When a front rotor arm is folded for the road, something on the frame's side beam must hold its tube. The arm should press in and pull out by hand.

Take the datum on the beam's flat outer face, with x parallel to the folded tube. The tube is 38 mm across; its axis runs 97 mm out from the face and 48 mm below the datum. A rubber liner, 43 mm outside and 20 mm long, will be glued in round it and grips the tube. The beam has M4 threads at x = ±17 on the datum line. The arm's hinge carries its weight, but a sideways jolt of 1 g on a rough track pulls the tube outward with about 130 N. It lives outdoors in dust and spray. Quantity: 40,000 a year.

Reaching 97 mm out and 48 mm down with little weight suits a hollow moulding in glass-filled nylon. Everything except the foot is one profile drawn along the tube, so the tool opens in that direction and a slide forms the foot.

The jaw is a ring with a 3.5 mm wall round the liner. It is cut off 7.5 mm beyond the tube's axis, where the lined mouth is 35 mm wide. Each lip therefore closes 1.5 mm over the tube, enough to snap.

The strut's hollow stops at the ring's outside, 25 mm from the tube's axis, so that the 3.5 mm wall runs on under the liner. A hollow that ran on to the strut's end would break through the ring's floor and leave a gap of about 23 mm there, with the jaw's two halves joined only at the foot. Each would stand on a leaf of 3.5 × 20 mm, some 100 mm long, which about 2 N at the lip bends by those 1.5 mm. Even with the liner's rubber across the gap, such a jaw lets go far below 130 N.

The whole ring alone is not enough either. Its lips take about 50 N each to spread by 1.5 mm. Their slope and a friction of 0.3 on wet rubber turn about half of that into hold, so the tube slips out at roughly 2 × 50 × 0.5 = 50 N. A strap with a buckle, passed through the strut's hollow and over the tube, must therefore take the 130 N. It is closed and opened by hand. The model still lacks this strap and its buckle. The assembly's designer is asked to add one to each clip, of webbing 15 mm wide and 300 mm long; the way round the ring's floor and the tube takes about 180 mm of it.

The strut is an open box with 3.5 mm walls, 20 mm wide. Lugs 3.5 mm thick run out along the tube to the two screws, where a driver reaches past the strut. The pull tips the foot about its upper edge, 15 mm from the screws. Each screw then carries 130 × 63 / 15 / 2 = 270 N, 7 mm outside the strut: about 50 MPa in the lug. The force at which the jaw lets go must be tested.

The part in build123d (millimetres):

```python
"""Front clip."""

from math import radians, tan
from build123d import *

ADD = Mode.ADD
CUT = Mode.SUBTRACT
SIDES = (-1, 1)  # right, left
WALL = 2.5
CLEAR = {3: 3.4, 3.5: 3.9, 4: 4.5, 5: 5.5}  # ISO 273 medium
FRAME_SLOPE = 10
BEAM_Y = 165
BEAM_W = 25
PAD_X = 246
PAD_Y = 197
ARM_SWEEP = 45
FOLD_ROLL = 8.5
FOLD = 135
TUBE_D = 38
SEAT_L = 26
PIVOT_Y = 35
CLIP_X, CLIP_W, CLIP_SCREW, CLIP_LIP = {1: 100, -1: -52}, 20, 17, 7.5
ENDS = {1: Location(), -1: Rot(0, 180, 0)}  # front and rear crossbeam
PADS = {side: Pos(PAD_X, side * PAD_Y, 0) * Rot(0, -FRAME_SLOPE, 0) * Rot(0, 0, side * ARM_SWEEP) * Rot(90 - side * (90 + FOLD_ROLL), 0, 0) for side in SIDES}
FOLDED = Pos(SEAT_L, PIVOT_Y, 0) * Rot(0, 0, FOLD) * Pos(-SEAT_L, -PIVOT_Y, 0)
ALONG_X = Plane.YZ


def point(place, *xyz):
    return (place * Pos(*xyz)).position


def way(place, *xyz):
    return (point(place, *xyz) - place.position).normalized()


def outline(corners, r=0, inset=0):
    """A polygon with rounded corners, drawn smaller by inset."""
    corners = list(corners)
    if sum(a[0] * b[1] - a[1] * b[0] for a, b in zip(corners, corners[1:] + corners[:1])) < 0:
        corners.reverse()
    if inset:
        old = [Vector(c) for c in corners]
        inward = [Vector(0, 0, 1).cross(b - a).normalized() for a, b in zip(old, old[1:] + old[:1])]
        corners = [c + (inward[k - 1] + inward[k]) * (inset / (1 + inward[k - 1].dot(inward[k]))) for k, c in enumerate(old)]
    with BuildSketch() as shape:
        Polygon(*corners, align=None)
        if r:
            fillet(shape.vertices(), r - inset)
    return shape.sketch


def oblong(x0, x1, y0, y1, r=0, inset=0):
    return outline([(x0, y0), (x1, y0), (x1, y1), (x0, y1)], r, inset)


def prism(sketch, z0, z1, draft=0, on=Plane.XY, mode=ADD):
    """Extrudes a sketch from z0 to z1, narrowing by the draft."""
    solid = extrude(sketch, amount=abs(z1 - z0), taper=draft, mode=Mode.PRIVATE)
    add((solid if z1 > z0 else solid.mirror(Plane.XY)).moved(on.offset(z0).location), mode=mode)


def block(x0, x1, y0, y1, z0, z1, on=Plane.XY, mode=ADD):
    prism(oblong(x0, x1, y0, y1), min(z0, z1), max(z0, z1), on=on, mode=mode)


def turned(profile, at=((0, 0),), on=Plane.XY, mode=ADD, r=0):
    """Revolves a profile of (radius, z) about each place."""
    solid = revolve(Plane.XZ * outline(profile, r), Axis.Z, mode=Mode.PRIVATE)
    add([solid.moved(on.location * Pos(x, y, 0)) for x, y in at], mode=mode)


def post(d, z0, z1, draft=0, at=((0, 0),), on=Plane.XY, mode=ADD):
    """Round bosses or holes, d across at z0 and narrowing by the draft."""
    turned([(0, z0), (d / 2, z0), (d / 2 - abs(z1 - z0) * tan(radians(draft)), z1), (0, z1)], at, on, mode)


def folded_tube(end):
    """A point on the left arm's axis when folded, and its direction, in the frame."""
    place = ENDS[end] * PADS[1] * FOLDED
    return place.position, way(place, 1, 0, 0)


def clip_place(end, side):
    """On the beam's outer face: z outward, x along the folded tube."""
    along = folded_tube(end)[1]
    return Plane((CLIP_X[end], side * (BEAM_Y + BEAM_W / 2), 0), (side * along.X, 0, side * along.Z), (0, side, 0)).location


def jaw_centre(end):
    """Where the folded tube crosses its clip: across and outward."""
    home, (start, along) = clip_place(end, 1).inverse(), folded_tube(end)
    return tuple(point(home, *start))[1:]


JAW_R = TUBE_D / 2 + WALL


def clip_strut(end):
    y, z = jaw_centre(end)
    return [(-15, 0), (15, 0), (y + 17, z - 12), (y - 17, z - 12)]


end = 1

(y, z), strut = jaw_centre(end), clip_strut(end)
with BuildPart() as clip:
    for k in SIDES:
        prism(outline(strut), 0, k * CLIP_W / 2, 0.6, ALONG_X)
        prism(outline(strut, 5, 3.5), k * CLIP_W / 2, 0, 0.6, ALONG_X, CUT)
        post(2 * JAW_R + 7, 0, k * CLIP_W / 2, 0.6, [(y, z)], ALONG_X)  # ring, whose floor closes the strut's hollow
        prism(oblong(-9, 9, -1, 3.5), 0, k * (CLIP_SCREW + 6), 0.6, ALONG_X)  # screw lug
    block(-30, 30, -30, 30, -2, 0, mode=CUT)
    for k in SIDES:
        post(2 * JAW_R + 0.21, k * CLIP_W / 2, 0, 0.6, [(y, z)], ALONG_X, CUT)
        prism(oblong(y - 40, y + 40, z + CLIP_LIP, z + 40), k * CLIP_W / 2, 0, 0.6, ALONG_X, CUT)
    post(CLEAR[4], 0, 4, at=[(k * CLIP_SCREW, 0) for k in SIDES], mode=CUT)

result = clip.part
```
